This upright carries one driven wheel of a field robot and encloses its chain. Measure from the axle's centre on the face toward the wheel. Against that face sit a bearing barrel (46 mm spigot, four M8 on a 68 mm circle); 246.5 mm above the axle, a gearmotor plate with a 16 mm shaft and four M8 at ±43 across and ±18 up, which must slide 1.5 down and 6.5 up; and 314 above, the frame's pad with four M10 at ±42, ±15 and two 8 mm dowels at ±42. The chain runs 24 mm in from the face, 105 mm across below and 57 above; the sprocket hubs end at 48.4, and the head of the axle's end screw at 65.4. A flat cover shuts the outer side; a 46.3 mm hole in it, under a domed plug, makes room for that screw. Crop leaves 70 mm below the axle. The tyre may push 400 N sideways at the ground, 205 below the axle. Ten a year, in mud and rain.

Barrel, motor and frame pad must stay square to each other, so I mill one 6061-T6 block, with the chain room and all holes cut from one side. At ten a year a casting pattern isn't worth it.

The case is 140 x 405 x 59 mm and ends 62 mm below the axle. Its room is 110 mm wide, which leaves the chain 2.5 mm on each side, and the cover lies 10.6 mm beyond the sprocket hubs. Only the axle's end screw reaches further, 6.4 mm past the case, through the cover's hole. A 12 mm floor takes the joints to barrel, motor plate and frame. The barrel's screws are countersunk into it, under the large sprocket. Upright slots, 9 mm for the screws and 22 mm for the shaft, let the motor plate slide.

The side walls are 15 mm thick at the cover, enough for eight M4 threads 12 mm deep. The sideways push gives 400 N x 504 mm = 202 N m at the lowest pad screws, about 9 MPa. Bevels along the inner edges save 0.5 kg.

The part in build123d (millimetres):

```python
"""Leg case. Carries axle and gearmotor, and encloses the chain."""

import math
from build123d import *

X, Y, Z = Vector(1, 0, 0), Vector(0, 1, 0), Vector(0, 0, 1)
SIDES = (-1, 1)
BEAM_Z = 519
PAD_H = 58
PAD_BOLTS = [(y, z) for y in (-42, 42) for z in (-15, 15)]
PAD_DOWELS = [(-42, 0), (42, 0)]
TYRE_D = 410
AXLE_Z = TYRE_D / 2
LEG_T = 59
LEG_W = 140
LEG_UNDER = 143
LEG_TOP = BEAM_Z + PAD_H / 2
LEG_BEVEL, LEG_BEVEL_ANGLE = 28, 30
LEG_FLOOR, LEG_ROOM, LEG_END_WALL, LEG_ROOM_R = 12, 110, 5, 12
COVER_SCREW_Y = 62.5
COVER_SCREWS = (165, 305, 445)
CAP_SCREW_Z = 525
CHAIN_CENTRES = 246.5
SLACKEN = 1.5
TIGHTEN = 6.5
SHAFT_WAY = 22
MOTOR_BOLTS = [(y, z) for y in (-43, 43) for z in (-18, 18)]
SPIGOT_D = 46
BARREL_PCD = 68
PITCH = {3: 0.5, 4: 0.7, 5: 0.8, 6: 1, 8: 1.25, 10: 1.5, 12: 1.75, 16: 2}
CLEAR = {3: 3.4, 4: 4.5, 5: 5.5, 6: 6.6, 8: 9, 10: 11, 12: 13.5, 16: 17}
UP = (Align.CENTER, Align.CENTER, Align.MIN)


def at(point, way=Z, across=None):
    """A place whose z points that way, and whose x across."""
    return Plane(Vector(point), x_dir=across or (Y if abs(Vector(way).X) > 0.9 else X), z_dir=way).location


def circle_of(diameter, start=45, count=4):
    return [(diameter / 2 * math.cos(a), diameter / 2 * math.sin(a)) for a in (math.radians(start + 360 * k / count) for k in range(count))]


def holes(points, way, d, depth, sunk=0):
    """Holes that start at the points and run that way; sunk: countersunk for that ISO 10642 screw."""
    with Locations(*[at(p, way) for p in points]):
        Cylinder(d / 2, depth, align=UP, mode=Mode.SUBTRACT)
        if sunk:
            Cone(1.12 * sunk, d / 2, 1.12 * sunk - d / 2, align=UP, mode=Mode.SUBTRACT)


def slots(points, plane, width, low, high, depth):
    """Upright slots that let a bolt at each point go so far down and up."""
    with BuildSketch(plane) as shapes:
        with Locations(*[(u, v + (high - low) / 2) for u, v in points]):
            SlotCenterToCenter(low + high, width, rotation=90)
    extrude(shapes.sketch, amount=depth, mode=Mode.SUBTRACT)


def tapped(points, way, m, depth):
    """Blind threads, with the core hole two pitches deeper."""
    holes(points, way, m, depth)
    holes(points, way, round(m - PITCH[m] + 0.01, 1), depth + 2 * PITCH[m])


def outline(points, plane=Plane.XY, radius=0):
    """A polygon; a third number in a point is that corner's own radius."""
    flat = [p[:2] for p in points]
    turning = sum(a[0] * b[1] - a[1] * b[0] for a, b in zip(flat, flat[1:] + flat[:1]))
    with BuildSketch(plane) as shape:
        Polygon(*(flat if turning > 0 else flat[::-1]), align=None)
        for p in points:
            if r := p[2] if len(p) > 2 else radius:
                fillet(shape.vertices().sort_by_distance((*p[:2], 0))[0], r)
    return shape.sketch


LEG_BEVEL_W = LEG_BEVEL * math.tan(math.radians(LEG_BEVEL_ANGLE))
LEG_H, LEG_MID = LEG_TOP - LEG_UNDER, (LEG_TOP + LEG_UNDER) / 2 - AXLE_Z
COVER_HOLES = [(s * COVER_SCREW_Y, z - AXLE_Z) for z in (*COVER_SCREWS, CAP_SCREW_Z) for s in SIDES]


def leg_section(grow, thickness):
    half, inner = LEG_W / 2 + grow, LEG_W / 2 - LEG_BEVEL_W + grow * math.tan(math.radians(45 - LEG_BEVEL_ANGLE / 2))
    points = [(-grow, inner), (LEG_BEVEL - grow * math.tan(math.radians(LEG_BEVEL_ANGLE / 2)), half), (thickness, half)]
    return points + [(x, -y) for x, y in points[::-1]]


with BuildPart() as case:
    extrude(outline(leg_section(0, LEG_T), Plane.XY.offset(LEG_UNDER - AXLE_Z)), amount=LEG_H)
    with BuildSketch(Plane.YZ.offset(LEG_FLOOR)):
        with Locations((0, LEG_MID)):
            RectangleRounded(LEG_ROOM, LEG_H - 2 * LEG_END_WALL, LEG_ROOM_R)
    extrude(amount=LEG_T, mode=Mode.SUBTRACT)
    holes([(LEG_FLOOR, 0, 0)], -X, SPIGOT_D, LEG_FLOOR)
    holes([(LEG_FLOOR, *p) for p in circle_of(BARREL_PCD)], -X, CLEAR[8], LEG_FLOOR, sunk=8)
    slots([(0, CHAIN_CENTRES)], Plane.YZ, SHAFT_WAY, SLACKEN, TIGHTEN, LEG_FLOOR)
    slots([(y, CHAIN_CENTRES + z) for y, z in MOTOR_BOLTS], Plane.YZ, CLEAR[8], SLACKEN, TIGHTEN, LEG_FLOOR)
    holes([(LEG_FLOOR, y, BEAM_Z - AXLE_Z + z) for y, z in PAD_BOLTS], -X, CLEAR[10], LEG_FLOOR)
    holes([(LEG_FLOOR, y, BEAM_Z - AXLE_Z + z) for y, z in PAD_DOWELS], -X, 8.1, LEG_FLOOR)
    tapped([(LEG_T, *p) for p in COVER_HOLES], -X, 4, 12)

result = case.part
```
